Two front columns of a gantry are held at their spacing by a U-shaped tie. An arm runs back from each column, and this bar joins the arms.

What it must fit:
- Arms: 100 mm square tubes with an 8 mm wall, level, parallel, 2,700 mm apart between axes.
- Bar axis: 850 mm behind the column axes, 2,620 mm above the floor, square to the arms.
- Corners: welded all round and closed, with no open tube ends.
- Two small plates are welded to its front and rear faces at mid-length.

What it must carry: its own weight, and a side push of 2 kN between the columns, which bends the U.

One is needed, for indoor use.

A closed corner without caps means a mitre. Each end is cut at 45 degrees, the two cuts facing opposite ways, so that bar and arm share the right angle. The length is 2,700 mm between the corner points on the axis and 2,800 mm along the outer face.

To match the arms at the cut, the bar is 100 mm square tube too, with an 8 mm wall, in S355.

The side push acts 850 mm from the bar, so it bends it with 2 × 0.85 = 1.7 kNm. The section modulus is 76 cm³, which gives 22 MPa. Under its own 59 kg the bar sags about 0.2 mm.

Two saw cuts finish the piece.

The part in FreeCAD (millimetres):

```python
"""U tie bar. The origin is the left corner point on the bar's axis; x runs along the bar, y to the rear, where the long face is, and z up."""

import FreeCAD as App
import Part
from FreeCAD import Vector

RUNWAY_X = 1350
WALL = 8
U_TUBE = 100
LENGTH = 2 * RUNWAY_X


def stock(w, radius):
    """Length of stock that holds both mitres."""
    box = Part.makeBox(LENGTH + 2 * U_TUBE, w, w, Vector(-U_TUBE, -w / 2, -w / 2))
    edges = [e for e in box.Edges if e.BoundBox.XLength > LENGTH]
    return box.makeFillet(radius, edges)


def mitre(bar):
    """Cut both ends at 45 degrees, with the long face to the rear."""
    w = U_TUBE
    outline = Part.makePolygon([
        Vector(-w, w, -w),
        Vector(w, -w, -w),
        Vector(LENGTH - w, -w, -w),
        Vector(LENGTH + w, w, -w),
        Vector(-w, w, -w),
    ])
    return bar.common(Part.Face(outline).extrude(Vector(0, 0, 2 * w)))


# cold-formed tube
tube = stock(U_TUBE, 2 * WALL).cut(stock(U_TUBE - 2 * WALL, WALL))

result = mitre(tube)
Part.show(result)
```
